Small photo sensors are clamped along an aluminium channel, and each needs something inside the channel for its two M3 screws to pull against. The screws stand 7 mm apart across the channel and come down through a 10.4 mm mouth between lips 2 mm thick; below the lips the channel is 14 mm wide and 12.5 mm deep, and sensor leads share that space. The screws reach 3 mm below the lips. Two of the sensors stand back to back, with their rows of screws 7.5 mm apart along the channel, and each has its own piece. The piece is pushed in from the channel's open end, must slide to any position, and must not turn while the screws are tightened. The sensor weighs only a few grams, in a dry clean room. Three to an axis, 1,200 a year.

One plate for both screws does away with loose nuts that could turn or drop among the leads. I laser-cut it from 3 mm stainless 304 and drill and tap the two threads in a jig. Three millimetres gives six turns of M3, ample for a sensor of a few grams. It also matches the screws' reach, so their tips end flush and cannot rub the leads.

The plate is 13.4 mm wide in the 14 mm channel: it slides freely, but its sides meet the walls before it can turn. It overlaps each lip by 1.5 mm when centred. It is 14 mm long, with the threads 3.5 mm from one end. The short ends of the two back-to-back plates face each other, 0.5 mm apart. Corners of 1 mm radius help it into the channel's end and past the leads.

The model, in build123d:

```python
"""Sensor nut."""

from build123d import *

SENSOR_HOLES = 7
SENSOR_NUT = (14, 13.4, 3, 1)
SENSOR_EDGE = 3.5
CUT = Mode.SUBTRACT


def span(u0, u1, v0, v1, r=0, mode=Mode.ADD):
    """A rectangle between two pairs of sizes."""
    with Locations(((u0 + u1) / 2, (v0 + v1) / 2)):
        if r:
            RectangleRounded(abs(u1 - u0), abs(v1 - v0), r, mode=mode)
        else:
            Rectangle(abs(u1 - u0), abs(v1 - v0), mode=mode)


size = SENSOR_NUT
d = 3

length, width, thickness, corner = size
with BuildPart() as plate:
    with BuildSketch():
        span(-SENSOR_EDGE, length - SENSOR_EDGE, -width / 2, width / 2, corner)
        with GridLocations(1, SENSOR_HOLES, 1, 2):
            Circle(d / 2, mode=CUT)
    extrude(amount=thickness)

result = plate.part
```
